- The top piece of a mast's moving frame. Two hydraulic plungers push it up, and the frame with its load hangs from it.
- Datum: the middle plane and the front face of the frame's rails; y counts backward.
- Frame rails: they end under the piece, x = ±264 to ±310, y = 0 to 121.
- Plungers: Ø30, pushing from below at x = ±345, y = -37; each has an M10 thread in its end.
- Fixed rails: when lowered, the piece lands on their ends, x = ±314 to ±360, y = 0 to 121.
- Room: fixed posts at x = ±388 and y = -90; a carriage plate passes at y = 125.
- Load: 10.6 kN from each plunger, 250,000 times.
- Quantity: 200 a year.

The plungers push beside the rails, not under them, so this piece is a plate in bending. From plunger to the rail's nearest corner is 51 mm. The section there is about 124 mm long, and at 20 mm thick the stress is 10,600 × 51 / 8,300 = 65 MPa. A 10 mm plate would see 260 MPa, too much for a cut edge that is loaded on every lift.

I cut it by laser from S355 and weld it to the rails. It is 752 mm wide, so it covers the fixed rails' ends by 16 mm and stays 12 mm clear of the posts. Its rear edge is flush with the rails, 4 mm from the passing carriage plate.

Only the two ears reach forward, to 66 mm in front of the rails, with Ø11 holes for the plunger bolts. Between them the edge steps back to 15 mm, because nothing pushes there. Rounded corners of 12 and 20 mm lead into the ears.

Two Ø7 holes hold the plate down while its edges are chamfered.

CAD program (OpenSCAD, mm):

```openscad
/* Mast head. The front face of the frame's rails is at y = 590 here, and their ends are at z = 0. */

$fn = 96;

MAST_HEAD_T = 20;
RAIL = [121, 46, 16];
RAIL_Y = 590;
MAST_Y = RAIL_Y + RAIL[0] / 2;
MAST_HEAD_FIXTURE = [[-200, MAST_Y], [200, MAST_Y]];
SIDE_RAM_AT = [345, 553];
FIXTURE_D = 7;  // holes by which plates are screwed down for machining
eps = 0.1;

// Corners or spots of the right half, followed by their mirror images.
function both(half) = concat(half, [
    for (i = [len(half) - 1 : -1 : 0])
        [for (k = [0 : len(half[i]) - 1]) k == 0 ? -half[i][k] : half[i][k]]
]);

function unit(v) = v / norm(v);

// The arc of radius r that rounds corner p between its neighbours a and b.
function arc(a, p, b, r) =
    let (
        u = unit(a - p),
        v = unit(b - p),
        half = acos(u * v) / 2,
        turn = sign(u[1] * v[0] - u[0] * v[1]),
        centre = p + unit(u + v) * r / sin(half),
        start = atan2(-u[1], -u[0]) - 90 * turn,
        sweep = turn * (180 - 2 * half),
        steps = ceil($fn * abs(sweep) / 360)
    )
    [for (i = [0 : steps])
        let (t = start + sweep * i / steps)
        centre + r * [cos(t), sin(t)]];

// A shape through corners [x, y, radius].
module outline(corners) {
    n = len(corners);
    xy = [for (c = corners) [c[0], c[1]]];
    polygon([
        for (i = [0 : n - 1])
            each arc(xy[(i + n - 1) % n], xy[i], xy[(i + 1) % n], corners[i][2])
    ]);
}

// Through holes.
module holes(d, spots) {
    for (s = spots)
        translate([s[0], s[1], -eps])
            cylinder(d = d, h = MAST_HEAD_T + 2 * eps);
}

difference() {
    linear_extrude(MAST_HEAD_T)
        outline(both([
            [280, RAIL_Y - 15, 20],
            [315, 524, 12],
            [376, 524, 12],
            [376, RAIL_Y + RAIL[0], 8]
        ]));
    holes(11, both([SIDE_RAM_AT]));
    holes(FIXTURE_D, MAST_HEAD_FIXTURE);
}
```
